In a powder feeder this rotating piece carries metal powder from a filling shoe to a pickup shoe half a turn away, and must meter at least 120 g/min of steel powder (4.5 g/cm³ loose) at no more than 10 rpm; two per machine make 120 a year. Heights count from the shoulder of its 14 mm drive shaft, above which the shaft goes on for 8 mm at 12 mm diameter, with a flat 5 mm from the axis and an M5 thread in its end. The shoes press with 15 N each on a face 12 mm up, their 20 mm soles centred 42 mm from the axis, each with a tongue 6 mm wide and 2 mm deep that runs in the powder's track; the housing is 166 mm across, with a seal boss 1 mm below the shoulder and a lid 15 mm above it, all in dry argon. Over the shaft the lid has a pocket 12 mm across and 3 mm deep for a screw's head.

Metering by volume needs a track of constant section, so the powder rides in a ring groove at 42 mm radius. The tongues ask for just over 6 × 2 mm. At 6.4 × 2.1 the groove holds 2π × 42 × 6.4 × 2.1 = 3.5 cm³, or 160 g/min at 10 rpm, a third more than asked.

Stainless 304 doesn't rust into the powder. The disc is turned in two clampings, first the bore and the rim from below, then the face and the groove with the rim in bored soft jaws, so that face, groove and bore run true to each other.

It is 120 mm across, which carries both soles fully with 8 mm to spare. The rim is only 4.5 mm thick, leaving room beneath for spilt powder. A 24 mm hub reaches down to the shaft's shoulder.

The 12 mm bore ends at a 4 mm web, through which an M5 screw holds the disc down. An M4 set screw in the hub's 6 mm wall bears on the shaft's flat and drives it. In the housing a common 2 mm key would end under the rim, so this screw is set with thread locker before the disc goes on, its tip 1 mm inside the bore, where the flat just passes it.

The model, in build123d:

```python
"""Disc. The shaft's shoulder, from which the brief counts heights, lies at z = 19."""

from functools import cache
from build123d import *

PITCH = {3: 0.5, 4: 0.7, 5: 0.8, 6: 1, 8: 1.25, 10: 1.5, 12: 1.75, 16: 2, 20: 2.5, 24: 3}  # ISO 261, coarse
TAP_DRILL = {3: 2.5, 4: 3.3, 5: 4.2, 6: 5, 8: 6.8, 10: 8.5, 12: 10.2, 16: 14, 24: 21}
CLEARANCE = {3: 3.4, 4: 4.5, 5: 5.5, 6: 6.6, 8: 9, 10: 11, 12: 13.5, 16: 17.5}  # ISO 273, medium
HOPPER_OFFSET = 42
DISC_D, DISC_Z, GROOVE = 120, (19, 31), (6.4, 2.1)  # 3.5 cm3 a turn, or 160 g of steel powder a minute at 10 rpm
AXES = {"x": Plane.YZ, "y": Plane.XZ, "z": Plane.XY}
CUT = Mode.SUBTRACT


def across(axis, h, centre=(0, 0)):
    """The plane across an axis at h. Its two coordinates are the other two, in the order x, y, z."""
    plane = AXES[axis].offset(-h if axis == "y" else h)
    return Plane(plane.from_local_coords(centre), plane.x_dir, plane.z_dir)


def facing(way, h, centre=(0, 0)):
    """A place on that plane whose z looks along way: "+x", "-y" and so on."""
    plane = across(way[1], h, centre)
    return Plane(plane.origin, plane.x_dir, Vector(*[float(way[0] + "1") * (a == way[1]) for a in "xyz"])).location


def spun(profile, edge=0, axis="z", centre=(0, 0)):
    """A body of revolution from corners (diameter, height); edge chamfers its square outside corners."""
    spots, path = [Vector(d / 2, h) for d, h in profile], []
    turn = sum(a.cross(b).Z for a, b in zip(spots, spots[1:] + spots[:1]))
    for i, p in enumerate(spots):
        back, on = spots[i - 1] - p, spots[(i + 1) % len(spots)] - p
        square = edge and p.X > 0 and abs(back.dot(on)) < 1e-6 and on.cross(back).Z * turn > 0 and min(back.length, on.length) > 2.2 * edge
        path += [p + back.normalized() * edge, p + on.normalized() * edge] if square else [p]
    return Solid.revolve(Face(Wire.make_polygon([(p.X, 0, p.Y) for p in path])), 360, Axis.Z).moved(facing("+" + axis, 0, centre))


def sleeve(outer, inner, a, b, edge=0):
    return spun([(inner, a), (outer, a), (outer, b), (inner, b)], edge)


def tap(places, d, depth, through=False):
    """Threads are drawn at their major diameter; a blind one has its tap drill's hole under it."""
    core, deep = TAP_DRILL[d], depth + 2.5 * PITCH[d]
    tool = sleeve(d, 0, -depth, 0) if through else spun([(0, 0), (d, 0), (d, -depth), (core, -depth), (core, -deep), (0, -deep - 0.3 * core)])
    add([tool.moved(p) for p in places], mode=CUT)


DISC_SET_SCREW = facing("+x", 11, (0, DISC_Z[0] + 4))


@cache
def make_disc():
    low, high = DISC_Z
    with BuildPart() as disc:
        add(spun([(CLEARANCE[5], high), (CLEARANCE[5], high - 4), (12, high - 4), (12, low), (24, low), (24, high - 4.5), (DISC_D, high - 4.5), (DISC_D, high)]))
        add(sleeve(2 * HOPPER_OFFSET + GROOVE[0], 2 * HOPPER_OFFSET - GROOVE[0], high - GROOVE[1], high), mode=CUT)
        tap([DISC_SET_SCREW * Pos(0, 0, 1)], 4, 7, True)
    return disc.part


result = make_disc()
```
